Two copper bars rise from a transformer's secondary coil, and heavy cables are bolted to their tops. Something must steady the bars while the bolts are tightened. Sizes are in mm from the core's rear face, at the middle of its width.

- Mounting surface: the flat top of a steel clamp angle, 40 deep, with M4 threads 60 either side of the middle and 24 back.
- Each bar is 20 wide and 3 thick, and stands upright 20 either side of the middle, its centre 52.5 back.
- An eye bolt with a 20 mm collar stands 100 to the right, 30 back.
- The cable bolts are M8, about 30 above the angle, tightened to about 15 N m. The shorter bar is welded to the coil about 55 below the angle's top.
- The bars carry 124 A, with 43 V between them.
- Quantity: 20 a year.

Tightening a cable bolt twists its bar sideways, and the weld at the coil would take all of that twist. A plate round both bars gives them a second hold. On the shorter bar, 15 N m over 55 mm puts about 270 N on the plate, which passes it to the clamp angle through two M4 screws.

The plate touches both bars and is screwed to steel, so it has to insulate: a metal one would short the secondary. G10 laminate does that and is stiff at 3 mm. It is drilled and routed from sheet in one set-up.

Each bar has its own slot, 21 x 4 mm, with corners of 1 mm radius left by a 2 mm cutter. That leaves 0.5 mm at the bar's faces and edges, so the plate drops over the bars without forcing them. Between the slots 19 mm of laminate remains.

The slots' length matters because the spanner twists the bars sideways, and until a bar meets its slot the weld takes the twist alone. In a 24 x 4 mm slot with round ends, a bar would lean 1.3 mm before its corners met the ends. Here it leans just under 0.4 mm before its corners meet those of the slot.

The plate is 144 x 52.5 mm. It carries 12 mm of material beyond the screw centres at the sides and 10 mm behind the slots, and ends 18 mm short of the eye bolt's collar.

The model, in OpenSCAD:

```openscad
// Tail guide. It steadies the tails against the spanner; its origin is on the heel of the upper rear angle.

$fn = 96;

CLEAR_4 = 4.5;

BAR_W = 20;
BAR_T = 3;
BAR_PLAY = 0.5;  // at the bar's faces and edges
SLOT_R = 1;  // left by a 2 mm cutter
LIMB = 80;
STACK = 140;
YOKE = LIMB / 2;
ANGLE_T = 4;
ANGLE_PITCH = 60;
GAUGE = ANGLE_T + YOKE / 2;
EYE_PLAY = 1;
CHEEK_T = 3;
SECONDARY_OUT = 30;
TAIL_X = [-20, 20];
TAIL_CRANK = 20;
TAIL_ROOT = STACK / 2 + EYE_PLAY + SECONDARY_OUT;
TAIL_Y = TAIL_ROOT + TAIL_CRANK + BAR_T / 2;

reach = TAIL_Y - STACK / 2;

// Rectangle with round corners.
module pad(width, height, radius) {
    offset(r = radius)
        square([width - 2 * radius, height - 2 * radius], center = true);
}

linear_extrude(height = CHEEK_T)
    difference() {
        translate([0, (GAUGE + reach) / 2])
            pad(2 * ANGLE_PITCH + 24, reach - GAUGE + 24, 5);

        for (x = TAIL_X)
            translate([x, reach])
                pad(BAR_W + 2 * BAR_PLAY, BAR_T + 2 * BAR_PLAY, SLOT_R);

        for (x = [-ANGLE_PITCH, ANGLE_PITCH])
            translate([x, GAUGE])
                circle(d = CLEAR_4);
    }
```
